Each jaw of a gripper needs a block that joins its rail carriage, its drive link and the finger mount above. Datum: the centre of the carriage's top face; x along the rail, outward; z up.

- Carriage: 17 wide, 22.5 long, of which the middle 13.5 is the full-height block that the saddle rests on; four M2 threads 2.5 deep, 8 apart in x and 12 in y
- Link pivot at x = 0, y = 15. The link's bearing stack ends at z = −1.9 and needs 0.1 mm of play. Its pin comes from below: a 3.99 mm shoulder that must seat 1 mm deep, then a 4 mm long M3 thread
- Finger mount at z = 6: M2.5 screws at x = 0 and 7.5 on the centreline, 2.5 mm dowels at x = 8.5, y = ±7
- The opposite jaw's saddle is its twin and comes as near as 11.9 mm from the datum to the midplane
- Loads: 40 N outward at z = 60; up to 120 N along x from the link
- 600 a year

The link pulls 15 mm to one side, so at 120 N it tries to twist the block with 1.8 N·m. A channel 17.1 mm wide and 1 mm deep fits over the carriage and takes that twist, which the clearance holes of four M2 screws would not. The 40 N load tips the block with 2.4 N·m. Over about 11 mm of leverage that is roughly 110 N in each of two screws, which is modest.

The block is milled from 6061, with the channel and the pivot's pilot in one set-up so that the pivot stands true to the carriage. It is 7 mm thick. Its inner end stops at 10.5 mm, which keeps the two jaws apart when closed.

An ear of 6 mm radius carries the pivot. Below it a 0.8 mm boss faces the bearing's inner ring with 0.1 mm of play. The pin's shoulder seats in a pilot, so tightening it can't squeeze the bearings. Screw heads sink 3 mm to leave the top flat.

CAD program (build123d, mm):

```python
"""Saddle. z = 0 is the block's underside, 1 mm below the carriage's top face.
SEAT_TOP, LINK_Z, PIVOT_Z and SADDLE_Z are heights in the whole gripper."""

import math
from build123d import *

SLIP = 0.03  # play at pilots and dowels
LEAD_IN = 0.3
CLEAR = {1.6: 1.8, 2: 2.4, 2.5: 2.9, 3: 3.4}
CAP_BORE_D = 4.2  # counterbore for M2, ISO 4762
PIVOT_Y = 15  # jaw pivot, beside the rail
SEAT_TOP = 56.5
CARRIAGE_L = 22.5
CARRIAGE_W = 17
CARRIAGE_H = 8
CARRIAGE_HOLES = (8, 12)
LINK_Z = 56
LINK_T = 6
PIVOT_BEARING = (4, 8, 3)
PIVOT_FLANGE_T = 0.6
PIVOT_Z, PIVOT_H = LINK_Z - PIVOT_FLANGE_T, LINK_T + 2 * PIVOT_FLANGE_T
PIVOT_STEP_D = 5.2
PIVOT_PLAY = 0.1  # above and below the link at the jaw
JAW_X, JAW_W = (-10.5, 11.5), 21
SADDLE_T, SADDLE_CHANNEL, EAR_R = 7, 1, 6
SADDLE_Z = SEAT_TOP + CARRIAGE_H - SADDLE_CHANNEL
EAR_BOSS_H = SADDLE_Z - PIVOT_Z - PIVOT_H - PIVOT_PLAY
EAR_PILOT_DEPTH, EAR_HOLE_DEPTH, SADDLE_BORE_DEPTH = 1, 6.6, 3
CLEVIS_SCREW_XS = (0, 7.5)
DOWEL_AT = ((8.5, -7), (8.5, 7))
DOWEL_D = 2.5
LOW = (Align.CENTER, Align.CENTER, Align.MIN)
HIGH = (Align.CENTER, Align.CENTER, Align.MAX)


def polar(r, angle):
    return (r * math.cos(math.radians(angle)), r * math.sin(math.radians(angle)))


def tangent_point(point, centre, r, side):
    """Where a line from point touches the circle; side 1 is anticlockwise of the point."""
    dx, dy = point[0] - centre[0], point[1] - centre[1]
    x, y = polar(r, math.degrees(math.atan2(dy, dx) + side * math.acos(r / math.hypot(dx, dy))))
    return (centre[0] + x, centre[1] + y)


def level(z):
    return Plane.XY.offset(z)


C = LEAD_IN
CARRIAGE_SCREW_AT = [(sx * CARRIAGE_HOLES[0] / 2, sy * CARRIAGE_HOLES[1] / 2) for sx in (-1, 1) for sy in (-1, 1)]
CLEVIS_SCREW_AT = [(x, 0) for x in CLEVIS_SCREW_XS]

inner, outer, ear = (JAW_X[0], JAW_W / 2), (JAW_X[1], JAW_W / 2), (0, PIVOT_Y)
first, last = tangent_point(outer, ear, EAR_R, 1), tangent_point(inner, ear, EAR_R, -1)
with BuildPart() as saddle:
    with BuildSketch():
        with BuildLine():
            Polyline(last, inner, (JAW_X[0], -JAW_W / 2), (JAW_X[1], -JAW_W / 2), outer, first)
            RadiusArc(first, last, -EAR_R)
        make_face()
    extrude(amount=SADDLE_T, dir=(0, 0, 1))
    Box(2 * CARRIAGE_L, CARRIAGE_W + 0.1, SADDLE_CHANNEL, align=LOW, mode=Mode.SUBTRACT)  # fits over the size 7 carriage
    with Locations(ear):
        Cylinder(PIVOT_STEP_D / 2 + C, EAR_BOSS_H, align=HIGH)
    with Locations((*ear, -EAR_BOSS_H)):  # pilot and M3 for the jaw pin
        Hole(PIVOT_BEARING[0] / 2 + 0.01, EAR_PILOT_DEPTH)
        Hole(3 / 2, EAR_HOLE_DEPTH)
    with Locations(level(SADDLE_T)):
        with Locations(*CARRIAGE_SCREW_AT):
            CounterBoreHole(CLEAR[2] / 2, CAP_BORE_D / 2, SADDLE_BORE_DEPTH)
        with Locations(*CLEVIS_SCREW_AT):  # M2.5
            Hole(2.5 / 2)
        with Locations(*DOWEL_AT):
            Hole((DOWEL_D + SLIP) / 2)

result = saddle.part
```
